The outer tube of a telescopic crane boom is loaded hardest at its mouth, where the inner tube bears on slide pads. One of these parts goes on each side of the mouth, to stiffen it and to hold the screws that keep a side pad in place.

Measured from the mouth and the boom's mid-height:
- outer tube 120 wide, 200 high, 8 mm wall, 16 mm corner radii
- the lower pad lies from 2 to 72 mm inside the mouth and presses down with 29 kN in the overload test
- plates 15 mm thick cover the tube's top and bottom at the mouth
- two M8 x 30 screws, 52 mm in and 56 mm above and below the middle, pass through to a shim, 1.5 mm thick as drawn but 0 to 3 mm to suit the tubes as measured, and a 10 mm pad that may wear by 3 mm
- the drawn-in boom head comes up to 136 mm below the middle

60 a year.

The lower pad pushes the tube's floor down, and the floor pulls and bends the side walls at their lower corners. A flat S355 plate on each side thickens the 8 mm wall there. It is 75 mm long, so it covers the whole length of the lower pad, and 230 mm high, flush with the outer faces of the top and bottom plates. That leaves 21 mm over the drawn-in head.

The thickness of 15 mm also sets the screws' depth. With the wall, the thread is 23 mm long, so an M8 x 30 screw stands 7 mm inside. It goes through the 1.5 mm shim and 5.5 mm into the pad. After 3 mm of wear its tip is still 1.5 mm below the sliding face. With no shim it would go 7 mm into the pad, and after the same wear its tip would be level with the sliding face and could score the inner tube. Where the shim is thinner than 1.5 mm, a 1.6 mm thick M8 washer must therefore go under each screw's head.

The plate is laser cut as a plain rectangle. Its two M8 holes are drilled and tapped together with the tube after welding, so that the thread runs through both.

CAD program (CadQuery, mm):

```python
"""Collar side. Origin: at the mouth, level with the boom's middle."""

import cadquery as cq

BOOM_H = 200
MOUTH_X = -2075
COLLAR_L, COLLAR_T = 75, 15
SIDE_PAD_X = -2023
SIDE_SCREWS = 112

SIDE_HOLES = [(0, -SIDE_SCREWS / 2), (0, SIDE_SCREWS / 2)]

result = (
    cq.Workplane("XY")
    .box(COLLAR_L, BOOM_H + 2 * COLLAR_T, COLLAR_T, centered=(False, True, False))
    .faces(">Z")
    .workplane(origin=(0, 0, COLLAR_T))
    .pushPoints([(SIDE_PAD_X - MOUTH_X + x, y) for x, y in SIDE_HOLES])
    .hole(8)
)
```
